A lamp's front sheet, 210 mm square, has to be held on without screws, and the LEDs under its border must not show.

From the outer edge inward, the surface beneath is: an aluminium rim 3.5 mm wide; a slot of 2.5 mm that holds the LEDs; then an acrylic light guide, nominally flush with the rim but up to 0.2 mm high or low. The border that stays dark may be 10 mm at most. The lamp hangs face down, so guide and sheet, 290 g together, pull on this joint for years. Both are acrylic and grow more than the aluminium: about 0.15 mm a side over 30 K, 0.21 mm at the corners. Clean-room air; 200 a year.

One piece has to bond, mask and give, so it is an opaque double-sided acrylic foam tape.

The frame is 210 mm square outside and 9 mm wide. That spans the 3.5 mm rim and the 2.5 mm slot and leaves 3 mm on the guide, which hides the LEDs and ties all three neighbours together, 1 mm inside the border limit.

The rim gives about 2,900 mm² of bond. With 2.84 N hanging on it the stress is 1.0 kPa, below the 1.7 kPa or so usually allowed for lasting load on such tape.

At 0.5 mm thick, the foam takes up the 0.2 mm step at the guide. The 0.21 mm of growth at the corners shears it by about 40% of its thickness, which soft foam bears.

It is laser-cut as a closed frame between its liners, so there are no corner joints for light to leak through.

The part in CadQuery (millimetres):

```python
"""Rim tape. Bonds wall, guide and diffuser together, and masks the LEDs: its width is the unlit border."""

import cadquery as cq

SIDE = 210
CORNER_R = 0.5  # deburred corners
BORDER = 9  # unlit; it covers the LEDs and the first 3 mm of the guide
FOAM_TAPE_T = 0.5  # takes up the guide's growth, and the 0.2 within which its sheet is bought

tape = (
    cq.Workplane("XY")
    .rect(SIDE, SIDE)
    .extrude(FOAM_TAPE_T)
    .edges("|Z")
    .fillet(CORNER_R)
    .faces(">Z")
    .workplane()
    .rect(SIDE - 2 * BORDER, SIDE - 2 * BORDER)
    .cutThruAll()
)

result = tape
```
